Microplates are lowered by hand through two openings into the dark sample room of a plate reader. Round each opening this part forms a rim on which the lid's rubber seal closes. Measure from the opening's centre, on top of the partition.

- Opening: 144 x 126 mm with 4 mm corners. A plate of 127.76 x 85.48 mm and the user's fingers must pass.
- Seal: a flat rubber sheet, 151 x 133 x 1 mm. With the lid shut its underside lies 12.5 mm above the partition at the centre and rises 4° to the rear. The rim must bend it by about 0.5 mm all round.
- Liquid spilled on the partition must not run into the opening.
- The next opening is 175.3 mm away. On the outer side a door switch starts 80 mm from the centre and occupies y -10 to 28.
- Forming tools are allowed for simple parts under 200 mm.
- 800 a year.

The rim has to be closed all round and cut to a slope, which suits a moulding. At 169 mm over its ears the part is within the tool limit. It is ABS in black, with an even 3 mm wall.

The inside matches the opening, so no ledge catches the plate. That leaves about 8 mm beside the plate's ends and 20 mm along its long sides for fingers.

The top follows the seal's 4° slope at 13 mm above the partition in the middle, 0.5 mm higher than the sheet's free underside. The sheet therefore bends and touches all round. The same wall, about 8 mm high at the front, holds back a spill once its foot is bedded in sealant.

Both wall faces have 1° of draft and narrow upwards. The core leaves downwards and the cavity upwards, without side slides.

Two ears take M3 screws. They sit 22 mm forward of the centre, where they clear the switch by 7 mm, and leave 6.3 mm between neighbouring wells.

The model, in FreeCAD:

```python
"""Loading well."""

import math
import FreeCAD as App
import Part
from FreeCAD import Vector

CLEAR = {3: 3.4, 4: 4.5, 5: 5.5}
KINK = 185
SLOPE = 4
WELL = (144, 126)
WELL_WALL = 3
PAD_T = 3
LIP_T = 1
LIP_BENT = 0.5
DECK = 163
LOAD = (-52, -79)  # left opening's centre in the whole plate reader's coordinates, where KINK and DECK are heights; the model's own origin is the opening's centre
X = Vector(1, 0, 0)
Z = Vector(0, 0, 1)
WELL_HOLES = [Vector(s * (WELL[0] / 2 + 7.5), -22, WELL_WALL) for s in (-1, 1)]


def drill(shape, places, d, depth=10):
    return shape.cut([Part.makeCylinder(d / 2, depth, p, -Z) for p in places])


def rounded_rectangle(width, height, radius, z):
    x, y = width / 2 - radius, height / 2 - radius
    corners = [(x, y, 0), (-x, y, 90), (-x, -y, 180), (x, -y, 270)]
    arcs = [Part.makeCircle(radius, Vector(cx, cy, z), Z, a, a + 90) for cx, cy, a in corners]
    edges = []
    for i, arc in enumerate(arcs):
        start = arcs[i - 1].valueAt(arcs[i - 1].LastParameter)
        edges += [Part.makeLine(start, arc.valueAt(arc.FirstParameter)), arc]
    return Part.Wire(edges)


def well_body(grow):
    """A block round the loading opening, with draft, up to the lid's seal."""
    width, height, radius = WELL[0] + 2 * grow, WELL[1] + 2 * grow, 4 + grow
    draft = 30 * math.tan(math.radians(1))
    body = Part.makeLoft([
        rounded_rectangle(width, height, radius, 0),
        rounded_rectangle(width - 2 * draft, height - 2 * draft, radius - draft, 30),
    ], True, True)
    above = Part.makeBox(200, 200, 40, Vector(-100, -170, 0))
    above = above.rotated(Vector(0, 0, 0), X, SLOPE)
    above = above.translated(Vector(0, -LOAD[1], KINK - DECK - PAD_T - LIP_T + LIP_BENT))
    return body.cut(above)


x, y = WELL_HOLES[1].x, WELL_HOLES[1].y
slot = Part.Wire([
    Part.makeLine(Vector(-x, y - 5, 0), Vector(x, y - 5, 0)),
    Part.Arc(Vector(x, y - 5, 0), Vector(x + 5, y, 0), Vector(x, y + 5, 0)).toShape(),
    Part.makeLine(Vector(x, y + 5, 0), Vector(-x, y + 5, 0)),
    Part.Arc(Vector(-x, y + 5, 0), Vector(-x - 5, y, 0), Vector(-x, y - 5, 0)).toShape(),
])
ears = Part.Face(slot).extrude(Vector(0, 0, WELL_WALL))

well = well_body(WELL_WALL).fuse(ears).removeSplitter()
well = well.cut(well_body(0))
well = drill(well, WELL_HOLES, CLEAR[3])

result = well.removeSplitter()
Part.show(result)
```
